A robot wrist has three identical joints. Design the housing that holds one joint's inner parts in line.

Depths run back from the face of the link in front:

- 0 to 5 mm: output bearing, 36 mm outside. The link must clamp it against the gear ring.
- 5 to 19: gear ring, 36 mm, with six 2 mm pins on a 27 mm circle that stand 2 mm out behind.
- 20 to 24: rotor bearing, 18 mm outside.
- 25 to 29: stator, 40 mm; its windings, 36.6 mm across, stand out 3 mm at both ends.
- 29 to 34.5: end shield, 40 mm, clocked by a radial M2 screw at 31.7.
- 37.5: rear cap, with a 40 mm spigot and four M2 screws on 43.5 mm.

The link has four M2.5 screws on 41 mm. Peak torque is 7.5 N m. Neighbours leave 49 mm across. 180 a year.

Gears, bearings and motor must share one axis, so this is a turned part in 6061-T6, bored from both ends. Aluminium also leads the stator's heat outward.

A wall at 19 to 21 mm divides it. In front lies one 36 mm bore for gear ring and bearing. Behind, a 40 mm bore takes stator, shield and cap, and a 1.2 mm shoulder stops the stator at 25 mm. A hub on the wall holds the rotor bearing.

The wall takes the gear's reaction through the six pins: 7,500/(13.5 × 6) = 93 N each, or 23 MPa in its 2 mm.

The front face stands back by 0.15 mm. The link then touches the output bearing first, and its screws clamp it against the gear ring even if the bearing is a little narrow.

The outside is 47 mm, 1 mm clear of the neighbours all round. That leaves 3.5 mm round the stator, just enough for the cap's M2 threads with 0.75 mm on either side.

The model, in build123d:

```python
"""Small housing. z = 0 is the face of the link in front, and the brief's depths run to -z."""

import math
from types import SimpleNamespace
from build123d import *

OUTPUT_BEARING_W = 5
WALL = 2
END_WINDING = 3
SHOULDER = 1.2
CARRIER_T = 4
STAGE_GAP = 1.4
ROTOR_BEARING, HUB_D, LIP_D = (12, 18, 4), 21, 16.4  # 6701 ball bearing
ROTOR_SEAT = ROTOR_BEARING[1] + 0.02  # its outer ring is set with retaining compound
BEARING_GRIP = 0.01  # on the diameter: thin rings bear no more, so each also lies against a shoulder or is clamped
BEARING_NIP = 0.15  # the housing ends this far short, so that the link's screws clamp even the narrowest output bearing
BRAKE = (35, 7.5)
PHASE_X = -15.3
SHIELD_KEY = 2.7
KEY_REACH = 1  # the tip of the shield's radial screw stands this far inside the housing, within the shield's wall and clear of the windings
SPIGOT_L = 2.8
SPIGOT_GAP = 0.2
SUNK = 2.24


def circle_of(d, count, start=0):
    return [at_angle(d / 2, start + 360 * k / count) for k in range(count)]


def at_angle(r, degrees):
    return r * math.cos(math.radians(degrees)), r * math.sin(math.radians(degrees))


def joint_size(name, frame, stack, torque, rows, brake):
    """All sizes of one actuator, from its frame, the length of its motor's stack and the widths of its three rows of planets."""
    j = SimpleNamespace(name=name, stack=stack, torque=torque, rows=rows, brake=brake, **frame)
    j.seat, j.ring_bore, j.neck, j.sun = j.bearing + 11, j.bearing + 8, j.bearing + 3, j.module * j.teeth
    j.z_gear = -OUTPUT_BEARING_W - CARRIER_T - sum(rows) - 2 * STAGE_GAP - 1.2
    j.z_wall = j.z_gear - WALL
    j.z_stack = j.z_wall - 1 - END_WINDING
    j.z_back = j.z_stack - stack
    j.z_web = j.z_back - (BRAKE[1] + 0.5 if brake else END_WINDING + 1)
    j.z_shield = j.z_web - 1.5
    j.z_rear, j.z_tail = j.z_shield + 1, j.z_shield + 0.7  # the rear bearing, and the shaft's end
    j.z_board = j.z_shield - 2.5
    j.z_end = j.z_shield - SPIGOT_GAP - SPIGOT_L
    j.z_port = j.z_end - 4.2
    j.key_sunk = (j.od - j.stator) / 2 + KEY_REACH - j.key_screw
    j.ring_screws = circle_of(j.ring_pcd, j.count, j.ring_start)
    j.cap_screws = circle_of((j.od + j.stator) / 2, j.count, 180 / j.count)
    j.out_screws = circle_of(j.out_pcd, j.count, 180 / j.count)
    j.dowel = at_angle(j.out_pcd / 2, 180)
    j.gear_pins = circle_of(j.bearing + 2, 6)
    j.lead_holes = [(-j.lead_r, 0), (j.lead_r, 0)]
    return j


FRAME_47 = dict(family="Small", od=47, bearing=25, module=0.3, teeth=37, planets=4, stator=40, stator_bore=25.5, rotor_bore=17, lead_r=-PHASE_X,
                count=4, screw=2.5, cap_screw=2, key_screw=4, ring_d=49, ring_pcd=41, ring_start=45, out_pcd=19, nose=24, flange_bore=12)
SMALL = joint_size("Small", FRAME_47, 4, 0.052, (1.5, 1.5, 3), brake=False)
BELOW = (Align.CENTER, Align.CENTER, Align.MAX)
CENTRE = [(0, 0)]


def top(z):
    return Plane.XY.offset(z)


def under(z):
    """A face that looks down; holes on it keep their x, and take -y."""
    return Plane((0, 0, z), (1, 0, 0), (0, 0, -1))


def drill(face, spots, d, depth, counterbore=None, sink=None):
    """Holes into a face of the part being built; counterbore: diameter and depth."""
    with Locations(face), Locations(*spots):
        Cylinder(d / 2, depth, align=BELOW, mode=Mode.SUBTRACT)
        if counterbore:
            Cylinder(counterbore[0] / 2, counterbore[1], align=BELOW, mode=Mode.SUBTRACT)
        if sink:
            Cone(d / 2, sink / 2, (sink - d) / 2, align=BELOW, mode=Mode.SUBTRACT)


def corners(points):
    """A closed outline; a point's third number is the chamfer of that corner."""
    out = []
    for k, p in enumerate(points):
        if len(p) == 2:
            out.append(p)
            continue
        for q in (points[k - 1], points[(k + 1) % len(points)]):
            run = math.dist(p[:2], q[:2])
            out.append((p[0] + (q[0] - p[0]) * p[2] / run, p[1] + (q[1] - p[1]) * p[2] / run))
    return out


def outline(points, plane=Plane.XY, radius=0):
    with BuildSketch(plane) as sketch:
        with BuildLine():
            Polyline(*corners(points), close=True)
        make_face()
        if radius:
            fillet(sketch.vertices(), radius)
    return sketch.sketch


def turn(*points, mode=Mode.ADD):
    """Revolves a half section (radius, z) about z."""
    revolve(outline(points, Plane.XZ), Axis.Z, mode=mode)


def shield_key(j):
    return Plane((-j.od / 2, 0, j.z_back - SHIELD_KEY), (0, 1, 0), (-1, 0, 0))


j = SMALL

r, seat, bearing = j.od / 2, (j.seat - BEARING_GRIP) / 2, j.z_gear - 1 - ROTOR_BEARING[2]
with BuildPart() as housing:
    turn((seat, -BEARING_NIP, 0.3), (r, -BEARING_NIP, 0.3), (r, j.z_end, 0.3), (j.stator / 2, j.z_end, 0.3), (j.stator / 2, j.z_stack), (j.stator / 2 - SHOULDER, j.z_stack),
         (j.stator / 2 - SHOULDER, j.z_wall), (HUB_D / 2, j.z_wall), (HUB_D / 2, bearing), (ROTOR_SEAT / 2, bearing, 0.3), (ROTOR_SEAT / 2, j.z_gear - 1),
         (LIP_D / 2, j.z_gear - 1), (LIP_D / 2, j.z_gear), (seat, j.z_gear))
    drill(top(0), j.ring_screws, j.screw, 8.5)
    drill(top(j.z_gear), j.gear_pins, 2.05, WALL)
    drill(under(j.z_end), j.cap_screws, j.cap_screw, 8)
    drill(shield_key(j), CENTRE, 2, r - j.stator / 2 + 0.5, sink=SUNK * 2 + 2 * j.key_sunk)

result = housing.part
```
